- Covers the wheels and chassis of an indoor humanoid robot and carries the skirt above.
- Datum: the floor under the column's centre; x sideways, y rearward, z up.
- Wheels, 70 x 18 mm, axles at z 35: middles at x ±115, y -83 and x ±81, y 108.
- Chassis top at z 17, with 4.5 mm holes at x ±143, y -92; x ±94, y -10; x ±52, y 139.
- Skirt: starts at z 150 as an oval 172 x 137 mm with a 3 mm wall, to be joined for good without a visible seam.
- A battery 96 mm wide leaves to the rear with its underside at z 75; a separate door closes that opening.
- Charging socket: M12 neck, 11 mm across flats, facing the rear.
- Floor area at most 400 x 400 mm.
- 25 a year.

Four bulges over wheels, blended into an oval and hollow inside, would need a complicated mould. For 25 a year I print the shell in PA12 powder, then sand and paint it.

The wall is 3 mm, like the skirt's. A lobe of 52 mm radius covers each front wheel and a narrower heel each rear one, which makes the base 320 mm wide. The rim stays 10 mm off the floor.

Six solid feet stand on the chassis, with M4 inserts for screws from beneath, so none show. At the top, a 12 mm spigot enters the skirt with 0.25 mm play for the adhesive, and the joint is faired over.

The door opening starts at z 72, just under the battery's path, and is 104 mm wide there. The socket sits in a 17 mm well between the heels, 58 mm up, where a pull on the lead has little leverage. Flats in its hole stop it turning.

The part in build123d (millimetres):

```python
"""Base shell."""

import math
from functools import cache
from build123d import *

AXLE_Z = 35
REAR_Y = 108
SKIRT = [(10, 88, 99, 133, 3.4), (30, 88, 98, 132, 3.4), (50, 88, 94, 127, 3.1), (70, 88, 86, 110, 2.7), (92, 87, 75, 86, 2.4), (120, 86, 69, 73, 2.3),
         (150, 86, 68, 69, 2.3), (190, 88, 69, 69, 2.3), (223, 91, 71, 71, 2.3), (277, 97, 75, 74, 2.3), (330, 102, 79, 77, 2.3),
         (400, 105, 82, 80, 2.3), (460, 104, 82, 79, 2.3), (500, 101, 81, 78, 2.3), (525, 98, 79, 76, 2.3)]
WALL = 2.5
SKIRT_WALL = 3
PLAY = 0.25
RIM_Z = SKIRT[0][0]
SEAM_Z, LAP = 150, 12  # two sections, bonded and faired into one
LOBE_X, LOBE_Y, LOBE_R, LOBE_TOP, LOBE_RISE, LOBE_ANGLE = 108, -90, 52, 81, 0.36, 38
BOW, BOW_X, BOW_TOP = 12, 57, 100  # the front bows forward to meet the lobes
HEEL_X, HEEL_HALF, HEEL_FLARE, HEEL_R, HEEL_EDGE = 68, 27, 4, 50, 22  # the two rear lobes
SHELL_BOSSES = [(s * x, y) for s in (1, -1) for x, y in ((143, -92), (94, -10), (52, 139))]
DOOR = [(52, 72, 8), (52, 92, 20), (62, 112, 20), (62, 402, 8)]  # the left half of the rear door, which runs on up the skirt: the battery and the electronics above it come out here
DOOR_SCREWS = [(s * 55.5, y, z) for y, z in ((51, 128), (52, 218), (61, 348)) for s in (1, -1)]  # y is the seat
LUG_HALF = 5.5
LUG_DEEP = 9
JACK_AT, JACK_HOOD, JACK_WELL, JACK_ROOM = (24, 118, 58), 25, 17, 20  # the charging socket faces the rear, low between the heels; hood, room for the plug and for a box spanner
JACK_NECK = 12
JACK_FLATS = 11
CHASSIS_Z = 13
CHASSIS_T = 4
FLOOR_Z = CHASSIS_Z + CHASSIS_T
WHEEL_D = 2 * AXLE_Z
CUT, KEEP = Mode.SUBTRACT, Mode.INTERSECT
X, Y, Z = Vector(1, 0, 0), Vector(0, 1, 0), Vector(0, 0, 1)


def at(origin, way=Z, across=None):
    """The place whose z axis runs along way."""
    return Location(Plane(origin=origin, z_dir=way, x_dir=across or (Y if abs(Vector(way).X) > 0.5 else X)))


def front(y):
    """The sketch plane across the robot at y: x to the right, z up, its normal forward."""
    return Plane.XZ.offset(-y)


def outline(points):
    """A face from corners (x, y) or (x, y, radius)."""
    turn = sum(a[0] * b[1] - a[1] * b[0] for a, b in zip(points, points[1:] + points[:1]))
    with BuildSketch() as face:
        Polygon(*[p[:2] for p in (points if turn > 0 else points[::-1])], align=None)
        for x, y, *radius in points:
            if radius:
                fillet(face.vertices().sort_by_distance((x, y, 0))[0], radius[0])
    return face.sketch


def both_sides(half):
    return half + [(-p[0], *p[1:]) for p in half[::-1]]


def block(x, y, z):
    """A box between the limits x, y and z."""
    return Solid.make_box(*(abs(b - a) for a, b in (x, y, z)), Plane((min(x), min(y), min(z))))


def bore(place, d, depth):
    """A round body that runs down the z axis of place."""
    return Solid.make_cylinder(d / 2, depth).moved(place * Pos(0, 0, -depth))


def row_at(rows, z):
    """The row at height z, on curves that pass through the given rows and never overshoot them."""
    rates = [[(v - u) / (b[0] - a[0]) for u, v in zip(a, b)] for a, b in zip(rows, rows[1:])]
    slopes = [rates[0], *([2 * p * q / (p + q) if p * q > 0 else 0 for p, q in zip(a, b)] for a, b in zip(rates, rates[1:])), rates[-1]]
    k = max(sum(row[0] <= z for row in rows[:-1]) - 1, 0)
    h = rows[k + 1][0] - rows[k][0]
    t = (z - rows[k][0]) / h
    return [(1 + 2 * t) * (1 - t) ** 2 * a + t * (1 - t) ** 2 * h * p + t * t * (3 - 2 * t) * b + t * t * (t - 1) * h * q
            for a, b, p, q in zip(rows[k], rows[k + 1], slopes[k], slopes[k + 1])]


def oval(z, half, fore, rear, n, shift=0, count=28):
    """The points of one row, from the middle of the back round."""
    ways = [(-math.sin(2 * math.pi * k / count), math.cos(2 * math.pi * k / count)) for k in range(count)]
    ways = [(u, v, (abs(u) ** n + abs(v) ** n) ** (1 / n)) for u, v in ways]
    return [Vector(shift + half * u / full, (rear - fore) / 2 + (rear + fore) / 2 * v / full, z) for u, v, full in ways]


def closed(points):
    return Wire([Edge.make_spline(points, periodic=True, parameters=list(range(len(points) + 1)))])


def oval_face(rows, z, inset=0):
    """The skin's section at z, drawn in by inset."""
    _, half, fore, rear, *rest = row_at(rows, z)
    return Face(closed(oval(z, half - inset, fore - inset, rear - inset, *rest)))


def evenly(points, count):
    """Points at even steps along a fine line: a loft through uneven sections bulges."""
    run = [0]
    for a, b in zip(points, points[1:]):
        run.append(run[-1] + (b - a).length)
    spots = [(max(sum(r <= s for r in run[:-1]) - 1, 0), s) for s in (run[-1] * k / (count - 1) for k in range(count))]
    return [points[i] + (points[i + 1] - points[i]) * ((s - run[i]) / (run[i + 1] - run[i])) for i, s in spots]


def lofted(fine, count, wall=0, ends=(-1, 1)):
    """A smooth solid through rings of points. With wall it is the room inside, whose ends lie so far above the first and last ring."""
    rings = list(zip(*(evenly(line, count) for line in zip(*fine))))
    if wall:
        def inward(i, k):
            return (rings[min(i + 1, count - 1)][k] - rings[max(i - 1, 0)][k]).cross(rings[i][(k + 1) % len(rings[i])] - rings[i][k - 1]).normalized()

        inner = [[p + inward(i, k) * wall for k, p in enumerate(ring)] for i, ring in enumerate(rings)]
        for i, past in zip((0, -1), ends):
            inner[i] = [Vector(p.X, p.Y, rings[i][0].Z + past) for p in inner[i]]
        rings = inner
    return Solid.make_loft([closed(list(ring)) for ring in rings])


def blend(a, b, width):
    """The nearer of two surfaces, with a fillet between them."""
    return min(a, b) - max(width - abs(a - b), 0) ** 3 / (6 * width ** 2)


@cache
def base_ring(z, count=64):
    """The base's outline at z: the skirt, blended into a sloping lobe over each front wheel and a round heel over each rear one."""
    _, half, fore, rear, n = row_at(SKIRT, z)
    mid, deep, turn = (rear - fore) / 2, (rear + fore) / 2, math.radians(LOBE_ANGLE)

    def outside(x, y):
        fuller = deep + (y < mid) * BOW * min(abs(x) / BOW_X, 1.5) ** 2 * max(1 - (z / BOW_TOP) ** 2, 0) ** 2
        skirt = ((abs(x / half) ** n + abs((y - mid) / fuller) ** n) ** (1 / n) - 1) * deep
        dx, dy = abs(x) - LOBE_X, y - LOBE_Y
        along, across = dy * math.cos(turn) - dx * math.sin(turn), dx * math.cos(turn) + dy * math.sin(turn)
        off, crown = math.hypot(across, along - min(max(along, 0), 2 * LOBE_R)), LOBE_TOP - RIM_Z + LOBE_RISE * min(along, 2 * LOBE_R)
        lobe = (((off / LOBE_R) ** 2.3 + ((z - RIM_Z) / max(crown, 1)) ** 2.3) ** (1 / 2.3) - 1) * LOBE_R
        side = abs(abs(x) - HEEL_X) - HEEL_HALF - HEEL_FLARE * max(1 - (z / WHEEL_D) ** 2, 0) + HEEL_EDGE
        over = math.hypot(max(y - REAR_Y, 0), max(z - AXLE_Z - 0.15 * (REAR_Y - y), 0)) - HEEL_R + HEEL_EDGE
        heel = math.hypot(max(side, 0), max(over, 0), max(REAR_Y / 3 - y, 0)) - HEEL_EDGE
        return blend(blend(skirt, heel, 24), lobe, 28)

    ring = []
    for p in oval(z, half, fore, rear, n, count=count):
        near, far = 0.9, 2.2
        for _ in range(16):
            t = (near + far) / 2
            near, far = (near, t) if outside(p.X * t, mid + (p.Y - mid) * t) > 0 else (t, far)
        ring.append(Vector(p.X * near, mid + (p.Y - mid) * near, z))
    return ring


def base_skin(wall=0):
    return lofted([base_ring(z) for z in range(RIM_Z, SEAM_Z + 1)], 15, wall)


def drawn_in(half, gap):
    """A door's outline from its left half, smaller all round by gap."""
    middle = (half[0][1] + half[-1][1]) / 2
    return outline(both_sides([(x - gap, z - math.copysign(gap, z - middle), r) for x, z, r in half]))


def lugs(screws, gap=0, behind=False):
    """The blocks that a door's screws pass through, or only their parts behind the seats, which stay with the shell."""
    return [block((x - math.copysign(LUG_HALF + gap, x), math.copysign(120, x)), (y - LUG_DEEP - gap, y if behind else 160), (z - 6 - gap, z + 6 + gap)) for x, y, z in screws]


def doorway(half, screws, gap=0):
    """What a door takes out of the rear of its shell."""
    return Solid.extrude(front(25) * drawn_in(half, gap).face(), (0, 150, 0)).cut(*lugs(screws, gap, behind=True))


def insert_holes(screws):
    return [bore(at(spot, Y), 4, 7) for spot in screws]


def jack_section(play=0):
    """The charging socket's neck, whose two flats keep it from turning."""
    with BuildSketch() as neck:
        Circle(JACK_NECK / 2 + play)
        Rectangle(2 * JACK_NECK, JACK_FLATS + 2 * play, mode=KEEP)
    return neck.sketch


feet = [block((x - math.copysign(6, x), x + math.copysign(30, x)), (y - 6, y + 6), (FLOOR_Z, FLOOR_Z + 10)) for x, y in SHELL_BOSSES[:2] + SHELL_BOSSES[3:5]]
feet += [block((x - 6, x + 6), (y - 6, y + 30), (FLOOR_Z, FLOOR_Z + 10)) for x, y in SHELL_BOSSES[2::3]]
ledge = block((-100, 100), (-100, 100), (SEAM_Z - 5, SEAM_Z + 5))
jack = at(JACK_AT, Y)
cup = bore(jack * Pos(0, 0, 15), JACK_WELL + 2 * WALL, 15 + WALL)
with BuildPart() as shell:
    add(base_skin())
    add(bore(jack, JACK_HOOD, 18))
    add(base_skin(SKIRT_WALL).cut(*feet, *lugs(DOOR_SCREWS[:2]), ledge, cup), mode=CUT)
    add([bore(at(JACK_AT, -Y), JACK_WELL, 20), bore(jack * Pos(0, 0, -WALL), JACK_ROOM, 20)], mode=CUT)
    extrude(jack * jack_section(0.15), amount=-WALL, mode=CUT)
    loft([oval_face(SKIRT, SEAM_Z, SKIRT_WALL + play).moved(Pos(0, 0, z)) for z, play in ((0, PLAY), (LAP - 2, PLAY), (LAP, 1))], ruled=True)  # the skirt is bonded over this spigot
    extrude(oval_face(SKIRT, SEAM_Z, SKIRT_WALL + 2.2), amount=LAP + 1, both=True, mode=CUT)
    add([bore(at((x, y, FLOOR_Z), -Z), 5, 8) for x, y in SHELL_BOSSES], mode=CUT)
    add([doorway(DOOR, DOOR_SCREWS), *insert_holes(DOOR_SCREWS[:2])], mode=CUT)

result = shell.part
```
